When a breaker's neutral contact opens under fault, the arc must leave the moving arm and climb to the back of a stack of arc plates. Design the rail that leads it there.

- Datum: a 1.1 mm wide slot that holds the rail's foot, its centre and its floor.
- The open arm ends in a 1.5 mm radius, centred 4.1 mm forward and 6.3 mm up.
- The fixed contact's lower rear corner is 0.5 mm forward and 13.6 mm up, rounded to 2.2 mm. Stay 4 mm away from it.
- The rearmost arc plate has its back face 3.4 mm behind, from 25 to 37 mm up.
- Walls behind the rail stand 0.6 mm back at 6 to 8 mm up, and 5.2 mm back above 14 mm. A stop lies 37.1 mm up.
- The room is 7.3 mm across.
- Two 2 mm2 leads carrying 16 A join here, 2 to 3 mm up: one in front, one behind, 2.9 mm apart across the width.
- Annual need: 500,000.

The arc's foot burns whatever it stands on, so the rail is steel, which melts some 400 K above copper. I bend it from 1 mm DC01 strip in a progressive die and nickel-plate it. At 6 mm it covers most of the 7.3 mm room.

The foot stands upright in its slot, with its face 2.1 mm from the end of the open arm, so the arc has a short jump. Above that the strip slants backward and then rises straight. The slant keeps it 4.1 mm from the fixed contact. The straight part runs 0.8 mm behind the last arc plate, up to the plate's top edge.

Steel conducts poorly, but the load current hardly uses it. The two leads sit on opposite faces only 2.9 mm apart. Through about 3 mm2 of steel that costs 0.13e-6 x 0.0029 / 3e-6 x 16² = 0.03 W. Only fault current runs the length of the rail, and only while the arc lasts.

CAD program (CadQuery, mm):

```python
"""Neutral runner: x forward, y up, z across its width from the middle.
The slot's centre lies at x = 28.5 and its floor at y = 22.95."""

import cadquery as cq

RUNNER_T = 1
RUNNER_W = 6
RUNNER_R = 0.8
NEUTRAL_RUNNER = [(23.8, 60), (23.8, 37), (28.5, 31.5), (28.5, 23)]


def band(path, thickness, width, radius=0.2):
    """A solid strip that follows this middle line, with this radius inside its bends."""
    points = [cq.Vector(*p) for p in path]
    ways = [(b - a).normalized() for a, b in zip(points, points[1:])]
    left, right, bends = [], [], []
    for point, before, after in zip(points, ways[:1] + ways, ways + ways[-1:]):
        mitre = cq.Vector(0, 0, 1).cross(before + after) * (thickness / 2 / (1 + before.dot(after)))
        turn = before.cross(after).z
        for edge, side in ((left, 1), (right, -1)):
            corner = point + mitre * side
            edge.append((corner.x, corner.y))
            if turn:
                bends.append((corner.x, corner.y, radius + thickness * (turn * side < 0)))

    strip = (
        cq.Workplane("XY")
        .workplane(offset=-width / 2)
        .polyline(right + left[::-1])
        .close()
        .extrude(width)
    )
    for x, y, r in bends:
        strip = strip.edges("|Z").edges(cq.selectors.NearestToPointSelector((x, y, 0))).fillet(r)
    return strip


path = NEUTRAL_RUNNER
thickness = RUNNER_T
width = RUNNER_W
radius = RUNNER_R

result = band(path, thickness, width, radius)
```
